This piece closes the front of a small survey drone, ahead of a tilting daylight and thermal camera. Dimensions run from the seam plane and the cone's axis.

- Meet a round nose section, 94 mm across, at the seam. Its lip reaches about 9 mm into the cone and follows the inside.
- Take the window's frame, which is part of the nose section. It is 51.6 mm wide, reaches 39.8 mm ahead of the seam along the flat, and is glued to the flat's inside.
- Continue a flat under the nose: 34 mm below the axis at the seam, rising 18° toward the tip.
- Leave room for a window of 48 × 80 mm with 10 mm corners, flush in that flat. Its middle is 2 mm behind the seam, measured along the flat. It needs 0.4 mm free all round.
- Let the daylight camera see forward, while hiding the inside from view.
- Stay within 85 mm ahead of the seam.
- Work at 15 m/s, in drizzle, from −15 to +35 °C.
- 40 a year.

The camera has to see through this piece, so it is smoked polycarbonate. At 40 a year, vacuum forming over one raised tool gives a clear shell without an injection mould.

The cone is 72 mm long. It is 1 mm thick at the seam and on the flat, and thins to 0.85 mm about 18 mm behind the tip. It widens all the way to the seam, where its side still stands about 14° off the axis, and the flat slopes 18°. The formed shell therefore pulls straight off the tool.

Polycarbonate doesn't pass thermal infrared, so the window can't simply sit behind it. A notch is milled through the flat instead, open to the seam. It is 48.8 mm wide and runs 38.4 mm forward, which leaves the 0.4 mm round the window's front part. Its front corners have a 10.4 mm radius, to keep that gap even.

There are no screw holes: the lip inside gives a band about 9 mm wide for glue. The window's frame adds a strip 1.4 mm wide round the notch, where the glue must be unbroken to keep drizzle out.

The model, in CadQuery:

```python
"""Nose cone. y runs aft along its axis, from the tip at 0 to the seam at 72; z is up from the axis.

The heights in HULL and CHIN_Z count from the wing's chord plane, 14 below the axis.
"""

import cadquery as cq

BOND = 0.2  # glue line
HULL = [(72, 47, -33, 61, 2), (170, 63, -45, 79, 2.4), (280, 73, -55, 94, 2.5), (400, 77, -61, 98, 2.5),
        (520, 75, -59, 92, 2.5), (650, 63, -48, 75, 2.4), (770, 45, -32, 53, 2.2), (885, 24, -16, 32, 2)]
CONE_Y, CONE_R, CONE_Z = HULL[0][0], HULL[0][1], (HULL[0][2] + HULL[0][3]) / 2
CONE_WALL = 1.0
RIM = 0.08
CHIN_Z, CHIN_TILT = -20, 18  # a flat under the nose: its height at the cone's seam, and its rise toward the tip
WINDOW = (48, 80, 2)
WINDOW_CORNER = 10
WINDOW_Y = 2

CHIN = cq.Plane(cq.Location((0, CONE_Y, CHIN_Z - CONE_Z), (1, 0, 0), -CHIN_TILT))  # z into the nose


def above_chin(inset=0.0):
    return cq.Workplane(CHIN).workplane(offset=inset).rect(200, 300).extrude(200 - inset)


def cone_form(inset=0.0):
    """The nose cone as a solid round its own axis, drawn in by inset."""
    return (
        cq.Workplane("XY")
        .moveTo(0, inset)
        .bezier(
            [(18 - inset / 2, inset), (38 - inset, 35), (CONE_R - inset * 1.03, CONE_Y)],
            includeCurrent=True,
        )
        .lineTo(0, CONE_Y)
        .close()
        .revolve(360, (0, 0, 0), (0, 1, 0))
        .intersect(above_chin(inset))
    )


def window_prism(grow, depth):
    outline = (
        cq.Sketch()
        .rect(WINDOW[0] + 2 * grow, WINDOW[1] + 2 * grow)
        .vertices()
        .fillet(WINDOW_CORNER + grow)
    )
    return (
        cq.Workplane(CHIN)
        .transformed(offset=(0, WINDOW_Y, WINDOW[2]))  # the middle of the window's inner face
        .placeSketch(outline)
        .extrude(-depth)
    )


cone = cone_form().cut(cone_form(CONE_WALL))
cone = cone.cut(cq.Workplane("XZ", origin=(0, CONE_Y - RIM, 0)).rect(200, 200).extrude(-1))
# Notch for the window
cone = cone.cut(window_prism(2 * BOND, 5))

result = cone
```
